When a tool changer is bolted to a robot's flange, one dowel sets its angle about the wrist; four M6 screws then carry all twist by friction, so the dowel sees only the knocks of fitting. It is held in the changer's steel body, 20 mm from the axis of an air cylinder whose mouth is 30.5 mm wide, and the body is solid for 15 mm in front of its rear face. Behind that face it passes a 3 mm cover with a 6 H7 hole and enters a 6 H7 hole in the flange by at least 3 mm; the changer is taken off and refitted often, in oily shops, and 2,000 dowels are needed a year.

The two 6 H7 holes fix the head: 5.99 mm, a 6 g6 fit, and 6.4 mm long, so that 3.4 mm reaches into the flange.

A straight 6 mm pin would leave 1.75 mm of steel between its press fit and the cylinder's mouth. I step the shank down to 4.02 mm, for a 4 mm hole, which leaves 2.74 mm. The step also gives a shoulder that stops on the body's rear face, so the head always stands out by the same amount.

The shank is 7 mm long. Its root has a 0.4 mm fillet, because a knock on the head bends it there. The body's hole needs a 0.4 mm chamfer at its mouth to clear that fillet, or the shoulder would not reach the rear face. Both ends of the dowel have 0.5 mm chamfers to lead them in.

It is turned from 420 stainless bar in one chucking, hardened, then ground on shank, shoulder and head. That resists both rust and the scuffing of repeated fitting.

CAD program (CadQuery, mm):

```python
"""Dowel. z = 0 is its shoulder, on the body's rear face. The head is 6 g6, for the 6 H7 hole of ISO 9409-1-40-4-M6."""

import cadquery as cq

LEAD_IN = 0.5
DOWEL_D, DOWEL_H = 6, 6.4  # it clocks the changer; the four screws carry the twist by friction
DOWEL_SHANK_D = 4  # stepped down, so that its press fit has 2.75 of wall to the cylinder
PIN_PLAY = 0.01  # taken off the head's diameter, for 6 g6
SHANK_L = 7
SHANK_PRESS = 0.02
SHANK_ROOT = 0.4

shank_d, head_d = DOWEL_SHANK_D + SHANK_PRESS, DOWEL_D - PIN_PLAY
result = (
    cq.Workplane("XY")
    .circle(head_d / 2)
    .extrude(-DOWEL_H)
    .faces("<Z")
    .chamfer(LEAD_IN)
    .union(cq.Workplane("XY").circle(shank_d / 2).extrude(SHANK_L).faces(">Z").chamfer(LEAD_IN))
    .edges(cq.selectors.RadiusNthSelector(0))
    .edges("%CIRCLE")
    .edges(cq.selectors.BoxSelector((-3, -3, -0.1), (3, 3, 0.1), boundingbox=True))
    .fillet(SHANK_ROOT)
) if False else (
    cq.Workplane("XZ")
    .moveTo(0, -DOWEL_H)
    .lineTo(head_d / 2 - LEAD_IN, -DOWEL_H)
    .lineTo(head_d / 2, -DOWEL_H + LEAD_IN)
    .lineTo(head_d / 2, 0)
    .lineTo(shank_d / 2 + SHANK_ROOT, 0)
    .radiusArc((shank_d / 2, SHANK_ROOT), SHANK_ROOT)
    .lineTo(shank_d / 2, SHANK_L - LEAD_IN)
    .lineTo(shank_d / 2 - LEAD_IN, SHANK_L)
    .lineTo(0, SHANK_L)
    .close()
    .revolve(360, (0, 0), (0, 1))
)
```
